- Joins a prosthetic hand to a quick-release wrist. z in mm from the wrist face, angles from the catch's peg.
- Wrist pilot: 29.4 diameter to z 13.5, V-groove at z 10. Eight 3 mm balls lock into it; 230 N pull.
- Sleeve outside: bore 33.7, slides 2.4, starts at z 5.5. Its 3 mm peg enters at z 17.5; a 2 mm screw tip at 62° moves from z 19.5 to 21.9 and limits it.
- Toothed ring: 28 diameter, z 13.5 to 19.5. Turns the hand by two 1.5 mm pins at 90° and 270°, up to 3 N m.
- Hand's housing: face at z 32, four M2.5 threads at radius 12.4, at 7° and every 90°. Its 20 mm motor reaches back to z 21.5.
- Two plugged leads, 1.2 and 1 mm thick, pass at -38°.
- Glove: snaps over a 49 mm rim, z 27 to 30.
- Sweat. 300 a year.

This is a cage for the balls with a flange for the hand, so it is turned in one piece from 7075-T6 and anodised in a brass colour.

The neck is 33.6 mm outside and 29.5 inside, to slide between sleeve and pilot. Its wall of 2.05 mm is thinner than a ball, which can therefore reach both groove and sleeve. Eight 3.1 mm holes at z 10 share the pull: 230/8 = 29 N each.

The two driving pins are pressed into reamed holes; at 3 N m each carries about 110 N at 13.5 mm radius. A 3.3 mm hole takes the peg. A 4.8 mm hole gives the 2 mm screw tip its 2.4 mm of travel.

The floor, 3 mm thick, has four screw holes and a 20.5 mm bore for the motor. A slot 3 mm wide runs from that bore outward between two screws, so the plug passes over leads that are already connected.

The 49 mm flange holds the glove.

The part in build123d (millimetres):

```python
"""Hand plug. The cage of the lock's balls, which take 29 N each at the 230 N that the arm may carry. The holes' inner mouths are peened to keep them in"""

import math
from collections import namedtuple
from build123d import *

def polar(r, angle, centre=(0, 0)):
    return centre[0] + r * math.cos(math.radians(angle)), centre[1] + r * math.sin(math.radians(angle))


def bearing_of(a, b):
    """The direction from a to b, in degrees."""
    return math.degrees(math.atan2(b[1] - a[1], b[0] - a[0]))


Bore = namedtuple("Bore", "at along d depth kind sink blind", defaults=("drill", 0, False))
PITCH = {2: 0.4, 2.5: 0.45, 3: 0.5, 4: 0.7}
CLEAR = {2: 2.4, 2.5: 2.9, 3: 3.4, 4: 4.5}
PRESS = 0.02
LEAD_IN = 0.3
DOWN = (0, 0, -1)
CATCH_TURN = -52
NECK_D = 33.6
NECK_BORE = 29.5
NECK_X = (5.5, 27, 32)
SLEEVE_D, SLEEVE_X, SLEEVE_TRAVEL, LOCK_BALL_D, LOCK_BALLS = 37, (10, 24.5), 2.4, 3, 8      # the balls lie at the end of the sleeve's collar
TEETH_X = (13.5, 19.5)
CATCH_SCREW = (62, 19.5)
CATCH_PEG = (3, 17.5)
KEY_PIN = (1.5, 4)
KEY_ANGLES = (90, 270)
GRIP_MOTOR = (20, 42, 4)
BASE_SCREW = 8.75
HAND_PORT, HAND_PORT_W = (0, -13.3), 3      # the leads' slot in the hand plug, open into the motor's bore: the centre of its round end, and its width
SKIN_SEAT_D = 49


def revolved(points, mode=Mode.ADD):
    """A half section (radius, z) turned about z."""
    add(Solid.revolve(Face(Wire.make_polygon([(r, 0, z) for r, z in points])), 360, Axis.Z), mode=mode)


def turned(start, *steps, c=LEAD_IN):
    """Steps (diameter, end) along z; their outer edges are chamfered."""
    points, z = [(0, start)], start
    for k, (d, end) in enumerate(steps):
        r, before, after = d / 2, steps[k - 1][0] / 2 if k else 0, steps[k + 1][0] / 2 if k + 1 < len(steps) else 0
        a, b = (min(c, (r - other) / 2, (end - z) / 4) for other in (before, after))
        points += ([(r - a, z), (r, z + a)] if a > 0.1 else [(r, z)]) + ([(r, end - b), (r - b, end)] if b > 0.1 else [(r, end)])
        z = end
    revolved(points + [(0, z)])


def bored(start, *steps, c=LEAD_IN, mouths=(1, 1)):
    """A stepped bore (diameter, end) along z, with a lead-in at each open mouth."""
    points = [(start if k == 0 else steps[k - 1][1], end, d / 2) for k, (d, end) in enumerate(steps)]
    line = [p for z0, z1, r in points for p in ((r, z0), (r, z1))]
    if mouths[0]:
        line[:1] = [(line[0][0] + c, start), (line[0][0], start + c)]
    if mouths[1]:
        line[-1:] = [(line[-1][0], line[-1][1] - c), (line[-1][0] + c, line[-1][1])]
    revolved([(0, start), *line, (0, steps[-1][1])], Mode.SUBTRACT)


def radial(angle, z, r):
    """The mouth and direction of a hole toward the axis."""
    return (*polar(r, angle), z), (*polar(-1, angle), 0)


def drilled(holes):
    """Cuts the holes. A thread stands at its major diameter; under a blind one the tap drill goes three pitches further."""
    tools = []
    for h in holes:
        r, pitch = h.d / 2, PITCH[h.d] if h.kind == "tap" else 0
        line = [(0, 0), *([(h.sink / 2, 0), (r, h.sink / 2 - r)] if h.sink else [(r, 0)]), (r, h.depth)]
        if h.blind and pitch:
            line += [(r - pitch / 2, h.depth), (r - pitch / 2, h.depth + 3 * pitch)]
        line.append((0, line[-1][1] + 0.6 * line[-1][0] * h.blind))
        tools.append(Plane(h.at, z_dir=h.along) * Solid.revolve(Face(Wire.make_polygon([(x, 0, z) for x, z in line])), 360, Axis.Z))
    add(tools, mode=Mode.SUBTRACT)


BASE_SCREWS = [(x, y) for x in (-BASE_SCREW, BASE_SCREW) for y in (-BASE_SCREW, BASE_SCREW)]
BALL_ANGLES = [360 * (k + 0.5) / LOCK_BALLS for k in range(LOCK_BALLS)]
NECK_WALL = (NECK_D - NECK_BORE) / 2 + 0.3
in_plug = lambda at: (*polar(math.hypot(*at), bearing_of((0, 0), at) - CATCH_TURN), NECK_X[2])
PLUG_WALL, PLUG_BORE, PLUG_PORT = 3, GRIP_MOTOR[0] + 0.5, in_plug(HAND_PORT)[:2]
PLUG_HOLES = [*(Bore(in_plug(at), DOWN, CLEAR[2.5], PLUG_WALL) for at in BASE_SCREWS),
              *(Bore(*radial(angle, SLEEVE_X[0], NECK_D / 2), LOCK_BALL_D + 0.1, NECK_WALL) for angle in BALL_ANGLES),
              *(Bore(*radial(angle, sum(TEETH_X) / 2, NECK_D / 2), KEY_PIN[0] - PRESS, NECK_WALL, "ream") for angle in KEY_ANGLES),
              Bore(*radial(0, CATCH_PEG[1], NECK_D / 2), CATCH_PEG[0] + 0.3, NECK_WALL),
              Bore(*radial(CATCH_SCREW[0], CATCH_SCREW[1] + SLEEVE_TRAVEL / 2, NECK_D / 2), SLEEVE_TRAVEL + 2.4, NECK_WALL)]      # the catch screw's tip in this keeps the sleeve on

with BuildPart() as p:
    turned(NECK_X[0], (NECK_D, NECK_X[1]), (SKIN_SEAT_D, NECK_X[2] - 2), (SLEEVE_D, NECK_X[2]))
    bored(NECK_X[0], (NECK_BORE, NECK_X[2] - PLUG_WALL), (PLUG_BORE, NECK_X[2]))
    with BuildSketch(Plane.XY.offset(NECK_X[2])):
        SlotCenterPoint(Vector(PLUG_PORT) / 2, PLUG_PORT, HAND_PORT_W)
    extrude(amount=-PLUG_WALL, mode=Mode.SUBTRACT)
    drilled(PLUG_HOLES)

result = p.part
```
